One M3 x 8 screw has to hold down the front end of a thin steel lid, 18 mm wide and 1 mm thick, on an actuator's motor housing, and this plate spreads the screw's force over the lid. Measured from the flange face that closes the front of the 19 mm wide slot in which the lid lies, the screw stands on the centre line at 5 mm, and the window under the lid begins at 14 mm; below the lid there are 6 mm of aluminium for the thread. The plate is taken off at each service, works indoors, and is needed 400 times a year.

The screw's 5.5 mm head alone would press on a small spot of a 1 mm lid. A plate of 2 mm stainless steel 304 is eight times as stiff as the lid for the same width, and it can be laser-cut flat.

It is 12 mm wide, so it lies well inside the slot, and 15 mm long with 2 mm corners. The 3.4 mm hole is off the middle: 4.5 mm from the front edge, which keeps 0.5 mm from the flange, and 10.5 mm from the rear edge. That takes the plate 1.5 mm past the front of the window, where it backs the lid against lifting. The screw's pressure itself stays near the head: through 2 mm of plate it widens from 5.5 to about 8 mm across.

Plate and lid together are 3 mm thick, so the 8 mm screw enters the aluminium by 5 mm and does not come through its 6 mm.

The part in build123d (millimetres):

```python
"""Cover clamp A. Origin at the screw hole's centre, 5 mm behind the flange face, on the underside; y points to the rear, z up."""

from build123d import *

COVER_PLAY = 0.5
COVER_SCREW = 3
COVER_SCREW_AT = 5
CLAMP_W, CLAMP_L, CLAMP_T = 12, 15, 2
CAP = {3: (0.5, 2.5, 3.4, 5.5, 6.5, 2.5), 4: (0.7, 3.3, 4.5, 7, 7.6, 3), 5: (0.8, 4.2, 5.5, 8.5, 9.2, 4), 6: (1, 5, 6.6, 10, 10.8, 5),
       8: (1.25, 6.8, 9, 13, 14, 6), 10: (1.5, 8.5, 11, 16, 17.5, 8), 12: (1.75, 10.2, 13.5, 18, 19.5, 10)}


def clamp_outline():
    return CLAMP_W, CLAMP_L, CLAMP_T, CLAMP_L / 2 + COVER_PLAY - COVER_SCREW_AT


outline = clamp_outline()
thickness = CLAMP_T

width, length, radius, middle = outline
with BuildPart() as flat:
    with BuildSketch():
        with Locations((0, middle)):
            RectangleRounded(width, length, radius)
        Circle(CAP[COVER_SCREW][2] / 2, mode=Mode.SUBTRACT)
    extrude(amount=thickness)

result = flat.part
```
